A telescopic leg link, right-hand version, needs a guide for its sliding tube. The tube is 35 × 25 mm, with 1 mm liners at its sides, and runs over a 5 mm plate whose outer face is the datum, along with the joint axis. At the mouth, 264 mm down, a 29 × 22 × 1 mm acetal pad between tube and guide takes up to 1 kN, and an M4 set screw through its middle stills the tube's rattle. The guide must also tie that plate to the drive housing, which offers a shoulder 18 mm above the datum with M5 threads on a 51.5 mm radius, 9 and 36 degrees either side of straight down; a 0.5 mm shim lies between. A 6 mm locking pin enters from behind, 192 mm below the axis and 16 mm up. Its lever turns on an M5 shoulder screw 33 mm behind the centre line and 150 mm down, 10 mm up. A 6 mm spring, 124 mm down and 16 mm up, pushes the lever's tail to the rear; pressed in, the lever must stop after 5.5 degrees. A circuit board with holes 15 mm either side, at 100 and 192 mm down, needs carrying and cooling. A stumble puts 100 N sideways on the sole, 0.99 m below the axis. Each machine has two, so 200 a year.

The guide is the second flange of a deep beam, with the 5 mm plate as the first. I mill it from 7075-T6 as a channel, 44 mm wide, with a 4 mm roof and 3.4 mm walls beside the liners. Roof and plate lie 30 mm apart, so 80 N m gives 2.7 kN in the roof. Beside its 20 mm window and the board's lower screw holes some 63 mm² remain, at 42 MPa.

At the top a 7 mm yoke spreads over the housing's shoulder for the four M5 screws. Along the sides, lobes hold M3 threads outside the tube's path, and two dowel holes locate the guide on the plate.

The lock grows out of the rear wall: a boss that guides the pin over 9.4 mm, a lug for the lever's pivot, a spring seat and a stop for the lever. The board stands on four 2.6 mm posts, close enough for a thermal pad. Outside, channel and cross holes take three set-ups.

The part in FreeCAD (millimetres):

```python
"""Guide right."""

import math
import FreeCAD as App
import Part
from FreeCAD import Vector

DECK_Z = 16
SHOULDER_Z = 34
GUIDE_W, GUIDE_START, GUIDE_END, GUIDE_TOP, GUIDE_BEVEL = 44, -60, -279, 45.5, 3
GUIDE_NOSE, YOKE_R, YOKE_W, YOKE_T, YOKE_SHIM_T, YOKE_ANGLES = -56, 51.5, 11.6, 7, 0.5, (234, 261, 279, 306)
YOKE_Z = SHOULDER_Z + YOKE_SHIM_T
SLIDER_W = 35
SLIDER_H = 25
SLIDER_PLAY = 0.25
LINER_PLAY = 0.1
LINER_T = 1
LINER_SPAN = (-264, -70)
SLIDER_Z = DECK_Z + SLIDER_PLAY + SLIDER_H / 2
LOCK_Y = -192
LOCK_Z = 32
LOCK_D = 6
LOCK_FACE = 28
LEVER_X, LEVER_Y, LEVER_Z, LEVER_T, LEVER_TAIL, LEVER_SWING = 33, -150, 26, 12, 40, 5.5
LOCK_SPRING_Y = -124
LOCK_SPRING_X = 23
LOCK_SPRING_D = 6
GIB_Y = -264
GIB_PAD, GIB_SEAT = (29, 22, 5.5), 0.85
MOUTH_W = 46
MOUTH_SCREWS = [(x, -274.5) for x in (-20.2, 20.2)]
GUIDE_WINDOW = (-10, 10, -226, -144, 8.5)
GUIDE_SCREWS = [(x, y) for x in (-22, 22) for y in (-68, -100, -172, -222)]
GUIDE_DOWELS = [(x, -163) for x in (-22, 22)]
SERVO_Y = -138
SERVO_POST = 2.6
SERVO_HOLES = [(x, y) for x in (-15, 15) for y in (-54, 38)]
DOWEL_SLIP = 0.05
PITCH = {2.5: 0.45, 3: 0.5, 4: 0.7, 5: 0.8, 6: 1, 8: 1.25, 12: 1.75}
CLEAR = {2.5: 2.7, 3: 3.4, 4: 4.5, 5: 5.5, 6: 6.6}
UP = Vector(0, 0, 1)
DOWN = Vector(0, 0, -1)


def sin(angle):
    return math.sin(math.radians(angle))


def cos(angle):
    return math.cos(math.radians(angle))


YOKE_SCREWS = [(YOKE_R * cos(a), YOKE_R * sin(a)) for a in YOKE_ANGLES]


def outline(*corners):
    """A face inside corners (x, y) or (x, y, radius)."""
    points, edges, last = [Vector(c[0], c[1], 0) for c in corners], [], None
    for k, (point, corner) in enumerate(zip(points, corners)):
        enter = leave = point
        if len(corner) > 2:
            back = (points[k - 1] - point).normalize()
            on = (points[(k + 1) % len(points)] - point).normalize()
            half = math.degrees(back.getAngle(on)) / 2
            enter, leave = [point + way * (corner[2] * cos(half) / sin(half)) for way in (back, on)]
        if last is None:
            first = enter
        else:
            edges.append(Part.LineSegment(last, enter).toShape())
        if len(corner) > 2:
            middle = point + (back + on).normalize() * (corner[2] * (1 / sin(half) - 1))
            edges.append(Part.Arc(enter, middle, leave).toShape())
        last = leave
    edges.append(Part.LineSegment(last, first).toShape())
    return Part.Face(Part.Wire(edges))


def span(x0, x1, y0, y1, *radius):
    return outline((x0, y0, *radius), (x1, y0, *radius), (x1, y1, *radius), (x0, y1, *radius))


def pad(face, start, end):
    """Extrudes a face between two heights."""
    return face.translated(Vector(0, 0, start)).extrude(Vector(0, 0, end - start))


def at(points, z):
    return [Vector(x, y, z) for x, y in points]


def bore(mouths, way, d, depth, lead=0):
    """Holes from their mouths along a way, with a 45 degree lead-in."""
    holes = []
    for mouth in mouths:
        holes.append(Part.makeCylinder(d / 2, depth, mouth, way))
        if lead:
            holes.append(Part.makeCone(d / 2 + lead, d / 2, lead, mouth, way))
    return holes


def blind_thread(mouths, way, d, depth):
    return bore(mouths, way, d, depth) + bore(mouths, way, d - PITCH[d], depth + 2 * PITCH[d])


def gib_outline(y=0, play=0):
    width, length, r = GIB_PAD
    return span(-width / 2 - play, width / 2 + play, y - length / 2 - play, y + length / 2 + play, r + play)


def yoke_seat():
    def polar(r, angle):
        return Vector(r * cos(angle), r * sin(angle), 0)

    r, start, end = YOKE_W / 2, YOKE_ANGLES[0], YOKE_ANGLES[-1]
    inner, outer, middle = YOKE_R - r, YOKE_R + r, (start + end) / 2
    return Part.Face(Part.Wire([
        Part.Arc(polar(outer, start), polar(outer, middle), polar(outer, end)).toShape(),
        Part.Arc(polar(outer, end), polar(YOKE_R, end) + polar(r, end + 90), polar(inner, end)).toShape(),
        Part.Arc(polar(inner, end), polar(inner, middle), polar(inner, start)).toShape(),
        Part.Arc(polar(inner, start), polar(YOKE_R, start) + polar(r, start - 90), polar(outer, start)).toShape(),
    ]))


def make_guide_left():
    """The left-hand guide, which is mirrored below. Its yoke is screwed to the drive housing, so that guide and plate carry the leg's sideways bending as one deep section.
    The origin lies on the joint axis, 16 below the plate's outer face; X runs to the rear (forward once mirrored), Y up the leg and Z outward."""
    half, board_z = GUIDE_W / 2, GUIDE_TOP + SERVO_POST
    roof, lined = SLIDER_Z + SLIDER_H / 2 + SLIDER_PLAY, SLIDER_W / 2 + LINER_PLAY + LINER_T
    stop_x = LEVER_X + 4 * cos(LEVER_SWING) - (LEVER_TAIL - 1) * sin(LEVER_SWING) - 1  # where the lever's tail lands
    posts = [(x, SERVO_Y + y) for x, y in SERVO_HOLES]
    rim = YOKE_R + YOKE_W / 2
    web = [(half, GUIDE_START - 2), (half, GUIDE_START + 2, 4.5), (rim * cos(YOKE_ANGLES[-1]), rim * sin(YOKE_ANGLES[-1])), *YOKE_SCREWS[:1:-1]]

    guide = pad(span(-half, half, GUIDE_END, GUIDE_NOSE), DECK_Z, GUIDE_TOP)
    guide = guide.makeChamfer(GUIDE_BEVEL, [e for e in guide.Edges if e.CenterOfMass.z > GUIDE_TOP - 0.01 and abs(e.CenterOfMass.x) > half - 0.01])
    guide = guide.cut(pad(span(-half, half, GUIDE_START, GUIDE_NOSE), DECK_Z, YOKE_Z))

    solids = [
        pad(yoke_seat(), YOKE_Z, YOKE_Z + YOKE_T),
        pad(outline(*web, *[(-x, *rest) for x, *rest in web[::-1]]), YOKE_Z, YOKE_Z + YOKE_T),
    ]
    for side in (-1, 1):  # screw lobes; the last runs on to the mouth
        for top, bottom, below, end in ((-66, -70, half, -76), (-98, -102, half, -108), (-161, -174, half, -180), (-220, -224, MOUTH_W / 2, GUIDE_END)):
            lobe = [(20, top + 5.8), (half, top + 5.8), (half, top + 3.8, 4.5), (half + 3.8, top, 4), (half + 3.8, bottom, 4), (below, bottom - (half + 3.8 - below), 4.5), (below, end), (20, end)]
            solids.append(pad(outline(*[(side * x, *rest) for x, *rest in lobe]), DECK_Z, LEVER_Z))
    solids += [
        pad(outline((20, -92), (half, -92), (half, -94.2, 4.5), (stop_x, -105, 4), (stop_x, LOCK_SPRING_Y + 7, 2.5), (26, LOCK_SPRING_Y + 7, 3.3), (26, LOCK_SPRING_Y - 5, 2), (half, LOCK_SPRING_Y - 9, 4.5),
                    (half, LOCK_SPRING_Y - 11), (20, LOCK_SPRING_Y - 11)), DECK_Z, LEVER_Z + LEVER_T),  # lever stop and spring seat
        pad(outline((20, LEVER_Y + 12), (half, LEVER_Y + 12), (half, LEVER_Y + 6.5, 4.5), (LEVER_X + 6.5, LEVER_Y + 6.5, 6), (LEVER_X + 6.5, LEVER_Y - 6.5, 6), (half, LEVER_Y - 6.5)), DECK_Z, LEVER_Z),  # pivot lug
        pad(outline((20, LEVER_Y), (LEVER_X, LEVER_Y), (LEVER_X, LEVER_Y - 6.5), (half + 3.8, LEVER_Y - 6.5, 4.5), (half + 3.8, -168), (20, -168)), DECK_Z, LEVER_Z),
        pad(outline((20, LOCK_Y + 11), (half, LOCK_Y + 11), (half, LOCK_Y + 6, 4.5), (LOCK_FACE, LOCK_Y + 6), (LOCK_FACE, LOCK_Y - 6), (half, LOCK_Y - 6, 4.5), (half, LOCK_Y - 11), (20, LOCK_Y - 11)), DECK_Z, LEVER_Z + LEVER_T),
    ]
    solids += [Part.makeCylinder(3, SERVO_POST, post) for post in at(posts, GUIDE_TOP)]
    for solid in solids:
        guide = guide.fuse(solid).removeSplitter()

    holes = [
        *bore(at(YOKE_SCREWS, YOKE_Z), UP, CLEAR[5], YOKE_T),
        pad(span(-lined + 0.8, lined - 0.8, GUIDE_END, LINER_SPAN[1]), DECK_Z, roof),
        pad(span(-lined, lined, LINER_SPAN[1], GUIDE_START), DECK_Z, YOKE_Z),
        pad(span(-lined, lined, LINER_SPAN[0] - 5.6, GUIDE_START - 2, 5.5), DECK_Z, roof),
        pad(span(*GUIDE_WINDOW), roof, GUIDE_TOP),
        pad(gib_outline(GIB_Y, LINER_PLAY), roof, roof + GIB_SEAT),
        *bore([Vector(LOCK_FACE, LOCK_Y, LOCK_Z)], Vector(-1, 0, 0), LOCK_D, 12, lead=0.3),
        *bore([Vector(26, LOCK_SPRING_Y, LOCK_Z)], Vector(-1, 0, 0), LOCK_SPRING_D + 0.6, 26 - LOCK_SPRING_X),
        *blind_thread(at(GUIDE_SCREWS + MOUTH_SCREWS, DECK_Z), UP, 3, 7.2),
        *bore(at(GUIDE_DOWELS, DECK_Z), UP, 3 + DOWEL_SLIP, 6, lead=0.3),
        *bore(at(GUIDE_DOWELS, DECK_Z), UP, 2.8, 7),
        *bore([Vector(LEVER_X, LEVER_Y, DECK_Z)], UP, 5, LEVER_Z - DECK_Z),
        *bore(at(posts, board_z), DOWN, 3, 8),
        *bore([Vector(0, GIB_Y, GUIDE_TOP)], DOWN, 4, 5),
    ]
    for hole in holes:
        guide = guide.cut(hole)
    return guide.removeSplitter()


result = make_guide_left().mirror(Vector(0, 0, 0), Vector(1, 0, 0))
Part.show(result)
```
